Four C cells, 268 g in all, lie in the underside of a floor toy and need a cover that opens only with a tool. The opening is a rebate 66 by 122 mm and 2 mm deep, flush with the underside, round a well 57 by 110 mm. Taking the rebate's centre as datum, the cells' axes run lengthwise 14.2 mm to each side, and the cells' undersides lie 1 mm above the rebate's ledge. Along one long side, at +33 mm, the base has two windows 15 mm wide, 41 mm either side of the middle, which open above its 2 mm plate. Beyond the other side, 43 mm from the centre, an M3 insert faces down, 4.6 mm above the underside, in a finger scoop 22 mm wide. The cells strike the cover when the toy is dropped. We need 200,000 a year.

An ABS moulding suits the volume and matches a moulded base. The plate is 65.4 by 121.4 by 2 mm, which leaves 0.3 mm all round.

Two tabs, 14 mm wide and 1.8 mm thick, reach 2.5 mm beyond one long edge and hook over the base's plate. The door therefore tilts in, and one screw at the other side closes it. That screw passes through a lug 12 mm wide and 2 mm thick, raised by 2.6 mm so that it bears on the insert's face and the screw's head stays inside the scoop.

Seven lengthwise ribs, 1.2 mm wide and 1 mm high, stiffen the plate against falling cells. Two of them lie exactly under the cells' axes and carry them.

Tabs and lug stand above the plate's inner face, so the mould's parting line steps up beneath them and no slide is needed.

The model, in CadQuery:

```python
"""Battery door, inner face up. The rebate's centre lies at x = -54, y = 0, and the toy's underside at z = 2."""

import cadquery as cq

RIM_Z = 2
BIG_HOLE = 3.4
WALL, RIB = 2, 1.2
BASE_TOP = RIM_Z + WALL
WELL_X = -54
WELL_L = 109
ROW_PITCH = 28.4
DOOR_RIB = 1
DOOR_W, DOOR_L, DOOR_GAP = 66, 122, 0.3
DOOR_HINGE, DOOR_EDGE = WELL_X + DOOR_W / 2, WELL_X - DOOR_W / 2
TAB_Y, TAB_W, TAB_REACH = 41, 14, 2.5
LUG_X = -97
LUG_W = 12
LUG_TOP = 6.6

hinge, edge = DOOR_HINGE - DOOR_GAP, DOOR_EDGE + DOOR_GAP

plate = (
    cq.Workplane("XY", origin=(WELL_X, 0, RIM_Z))
    .rect(DOOR_W - 2 * DOOR_GAP, DOOR_L - 2 * DOOR_GAP)
    .extrude(WALL)
    .edges("|Z")
    .fillet(1)
)
ribs = (
    cq.Workplane("XY", origin=(WELL_X, 0, BASE_TOP))
    .rarray(ROW_PITCH / 4, 1, 7, 1)
    .rect(RIB, WELL_L - 10)
    .extrude(DOOR_RIB)
)
tab_feet = (
    cq.Workplane("XY", origin=(hinge - WALL / 2, 0, BASE_TOP))
    .pushPoints([(0, TAB_Y), (0, -TAB_Y)])
    .rect(WALL, TAB_W)
    .extrude(1.9)
)
tabs = (
    cq.Workplane("XY", origin=(hinge + TAB_REACH / 2, 0, BASE_TOP + 0.1))
    .pushPoints([(0, TAB_Y), (0, -TAB_Y)])
    .rect(TAB_REACH, TAB_W)
    .extrude(1.8)
)
lug_foot = (
    cq.Workplane("XY", origin=(edge - 0.7, 0, RIM_Z))
    .rect(2.4, LUG_W)
    .extrude(LUG_TOP - WALL - RIM_Z)
)
# A strip that ends in a half round about the screw hole
lug = (
    cq.Workplane("XY", origin=(0, 0, LUG_TOP - WALL))
    .moveTo(edge + 0.5, LUG_W / 2)
    .lineTo(LUG_X, LUG_W / 2)
    .threePointArc((LUG_X - LUG_W / 2, 0), (LUG_X, -LUG_W / 2))
    .lineTo(edge + 0.5, -LUG_W / 2)
    .close()
    .moveTo(LUG_X, 0)
    .circle(BIG_HOLE / 2)
    .extrude(WALL)
)

result = plate.union(ribs).union(tab_feet).union(tabs).union(lug_foot).union(lug)
```
